A small ring is wanted that clamps the front bearing of a robot's wrist motor and holds the grease seal in front of it. Each arm has three, so 1200 a year.

Measure from the floor of the recess in the motor case, plus toward the gear. The recess is 63 mm across and 2.5 mm deep, with four M3 threads on a 54 mm circle. The bearing's outer ring, 42 mm outside, stands 0.03 mm proud of the floor and is pushed toward the gear with 60 N.

On the shaft, a snap ring 33.6 mm across reaches up to 1.5, and a 30 mm land reaches up to 4. Beyond 5 the shaft is 28 mm, and a 28 × 40 × 7 seal runs there.

The gear's thin diaphragm flexes at 3.1 from 49 mm diameter outward. Inside that, the room is free up to 20. Grease fills the gear's side and must not reach the motor.

The diaphragm allows only a thin flange, so it is 2.5 mm thick and the four M3 screws are countersunk; 0.6 mm stays free above it. The seal sits further in, where there is height: a 45 mm boss rises to 12 mm and passes inside the diaphragm.

The seal's pocket is 40 mm in diameter, from 5 to 12 mm, with a 2.5 mm wall. Its floor clears the shaft's land by 1 mm. Below it a 38 mm bore clears the snap ring by 2.2 mm all round and leaves a 1.4 mm wide face on the bearing's outer ring, between the 0.3 mm chamfers of bore and ring. As that ring stands 0.03 mm proud, the screws clamp it before the flange seats.

The rim is 62.93 mm, an easy fit in the recess, and flange sealant closes it against grease. Loads are small, so 6061 turned from tube is enough.

CAD program (CadQuery, mm):

```python
"""Wrist bearing cap."""

import cadquery as cq

SLIP = 0.07  # off a spigot's diameter
LEAD_IN, EDGE_BREAK = 0.5, 0.3
CLEARANCE = 3.4  # M3
SUNK_HEAD = 2.24  # ISO 10642, in diameters

# clamps the front bearing's outer ring against the shoulder behind it in the motor case, and holds the rotor's seal
FLANGE, WALL, LIP, SCREW = 2.5, 2.5, 1, 3
SNAP_RING_GROOVE, SNAP_RING_LAND = 1.6, 2.4
SEAL_FLOOR = SNAP_RING_GROOVE + SNAP_RING_LAND + 1  # from the front bearing to the rotor's seal, where the shaft has stepped down to that seal's track
CAP_D, PCD, SCREWS = 63, 54, 4
ROTOR_SEAL = (28, 40, 7)

# z = 0 lies on the front bearing's outer ring. Flange sealant closes its seat in the motor case.
rim, seal, top = (CAP_D - SLIP) / 2, ROTOR_SEAL[1] / 2, SEAL_FLOOR + ROTOR_SEAL[2]
lip, boss = seal - LIP, seal + WALL

body = (
    cq.Workplane("XY")
    .circle(rim).extrude(FLANGE)
    .union(cq.Workplane("XY").circle(boss).extrude(top))
    .cut(cq.Workplane("XY").circle(lip).extrude(top))
    .cut(cq.Workplane("XY").workplane(offset=SEAL_FLOOR).circle(seal).extrude(top - SEAL_FLOOR))
)
body = body.faces("<Z").edges().chamfer(EDGE_BREAK)
body = body.faces(">Z").edges(cq.selectors.RadiusNthSelector(1)).chamfer(EDGE_BREAK)
body = body.faces(">Z").edges(cq.selectors.RadiusNthSelector(0)).chamfer(LEAD_IN)

result = (
    body.copyWorkplane(cq.Workplane("XY", origin=(0, 0, FLANGE)))
    .polarArray(PCD / 2, 180 / SCREWS, 360, SCREWS)
    .cskHole(CLEARANCE, SUNK_HEAD * SCREW + 0.2, 90)
)
```
